Three of these close a vacuum ball valve and join it to the pipework: 6,000 a year. Measure along the port from the ball's centre.

The body offers an M75 x 1.5 thread from 38 to 46.1, an 81.5 mm counterbore from there to its face at 48, and a 75 x 2.5 O-ring in that counterbore. The face at 48 must stop the cap. At the inner end the cap carries a 48.08 mm PTFE seat, whose back stands at 32 and whose front is at 26; a 41 x 2.5 O-ring lies behind its rim. The ball's passage is 38 mm. Another cap sits at 90°, so nothing may cross the 45° plane between them.

At 96 the cap ends in an ISO 2861 KF50 flange: 75 mm outside, recess 52.2 x 2.5, rim 3, back 15°, tube at most 57 mm. Leave room for its clamp. A wrench must tighten the cap. Gas reaches 150 °C, and the thread must not trap air.

A flange, a hexagon and a threaded nose on one axis would waste much bar, so the cap is investment cast in 316 and turned from both ends, then electropolished.

The shoulder is 88 mm across and 4 mm thick and lands on the body's face; thread and seat pocket are located from it. The 75 mm spigot beside it backs the O-ring.

The nose is 57 mm across and starts at 27.5. Its 2 mm chamfer keeps it 0.7 mm inside the 45° plane, which a square corner would cross. The thread's 1.2 mm lead-in clears the plane further out, where a square corner would touch it.

A 72.6 mm relief ends the thread, and a groove 4 mm wide across it lets both pump down.

The bore opens from 38 to 47 mm between 35 and 42. The 56.5 mm tube leaves about 24.6 mm of straight length between its fillets for the clamp. The wrench takes a 66 mm hexagon, about 7 mm long.

CAD program (FreeCAD, mm):

```python
"""End cap."""

import FreeCAD as App
import Part
from FreeCAD import Vector
import math

KF_D, KF_RIM, KF_TAPER = 75, 3, 15
KF_RECESS_D, KF_RECESS = 52.2, 2.5
FACE = 96
SEAM = 48  # where the cap's shoulder meets the body
SHOULDER_D, SHOULDER_T, SHOULDER_EDGE = 88, 4, 0.5
TUBE_D, TUBE_BORE, TUBE_FROM, TUBE_FILLET = 56.5, 47, 63, 2
FLANGE_ROOT = FACE - KF_RIM - (KF_D - TUBE_D) / 2 * math.tan(math.radians(KF_TAPER))
HEX_AF, HEX_D, HEX_TO, HEX_FILLET = 66, 74, 59.5, 0.8
THREAD_D = 75
THREAD_FROM = 37.5
THREAD_LEAD = 1.2
RELIEF_D, RELIEF_W, RELIEF_TO = 72.6, 2, 46.3  # beyond it a plain spigot backs the O-ring
THREAD_VENT = 4  # a groove across the thread lets it and its relief pump down
NOSE_D, NOSE, NOSE_CHAMFER = 57, 27.5, 2  # the ring that carries a seat
THROAT_TO, FLARE_TO = 35, 42  # the bore widens between these
PORT_D = 38
SEAT_D = 48
SEAT_BACK = 32
PLAY = 0.1
CAST_EDGE = 1


def half_section(points):
    """The outline of a round piece, from (diameter, place) pairs."""
    return [Vector(d / 2, 0, z) for d, z in points]


def hexagon_waste():
    """What the wrench flats take off a round cap."""
    foot = SEAM + SHOULDER_T
    height = TUBE_FROM - SEAM
    corner = HEX_AF / 2 / math.cos(math.radians(30))
    points = [Vector(corner * math.cos(math.radians(60 * i)), corner * math.sin(math.radians(60 * i)), foot)
              for i in range(6)]
    hexagon = Part.Face(Part.makePolygon(points + points[:1])).extrude(Vector(0, 0, height))
    return Part.makeCylinder(SHOULDER_D, height, Vector(0, 0, foot)).cut(hexagon)


def thread_vent():
    top = RELIEF_TO - RELIEF_W / 4
    vent = Part.makeCylinder(THREAD_VENT / 2, top, Vector(THREAD_D / 2, 0, 0))
    return vent.makeFillet(CAST_EDGE, [e for e in vent.Edges if abs(e.CenterOfMass.z - top) < 1e-3])


def hexagon_foot(cap):
    return [e for e in cap.Edges
            if all(abs(v.Z - SEAM - SHOULDER_T) < PLAY and math.hypot(v.X, v.Y) < HEX_D / 2 + PLAY
                   for v in e.Vertexes)]


outline = half_section([
    (SEAT_D, NOSE), (NOSE_D - 2 * NOSE_CHAMFER, NOSE), (NOSE_D, NOSE + NOSE_CHAMFER), (NOSE_D, THREAD_FROM),
    (THREAD_D - 2 * THREAD_LEAD, THREAD_FROM), (THREAD_D, THREAD_FROM + THREAD_LEAD),
    (THREAD_D, RELIEF_TO - RELIEF_W), (RELIEF_D, RELIEF_TO - RELIEF_W), (RELIEF_D, RELIEF_TO), (THREAD_D, RELIEF_TO), (THREAD_D, SEAM),
    (SHOULDER_D - 2 * SHOULDER_EDGE, SEAM), (SHOULDER_D, SEAM + SHOULDER_EDGE),
    (SHOULDER_D, SEAM + SHOULDER_T - SHOULDER_EDGE), (SHOULDER_D - 2 * SHOULDER_EDGE, SEAM + SHOULDER_T),
    (HEX_D, SEAM + SHOULDER_T), (HEX_D, HEX_TO),
    (TUBE_D, TUBE_FROM), (TUBE_D, FLANGE_ROOT), (KF_D, FACE - KF_RIM), (KF_D, FACE),
    (KF_RECESS_D, FACE), (KF_RECESS_D, FACE - KF_RECESS), (TUBE_BORE, FACE - KF_RECESS),
    (TUBE_BORE, FLARE_TO), (PORT_D, THROAT_TO), (PORT_D, SEAT_BACK), (SEAT_D, SEAT_BACK)])
cap = Part.Face(Part.makePolygon(outline + outline[:1])).revolve(Vector(0, 0, 0), Vector(0, 0, 1), 360)
cap = cap.makeFillet(TUBE_FILLET, [e for e in cap.Edges
                                   if isinstance(e.Curve, Part.Circle) and abs(e.Curve.Radius - TUBE_D / 2) < PLAY])
cap = cap.cut(hexagon_waste()).removeSplitter()
cap = cap.makeFillet(HEX_FILLET, hexagon_foot(cap))
cap = cap.cut(thread_vent())

result = cap
Part.show(result)
```
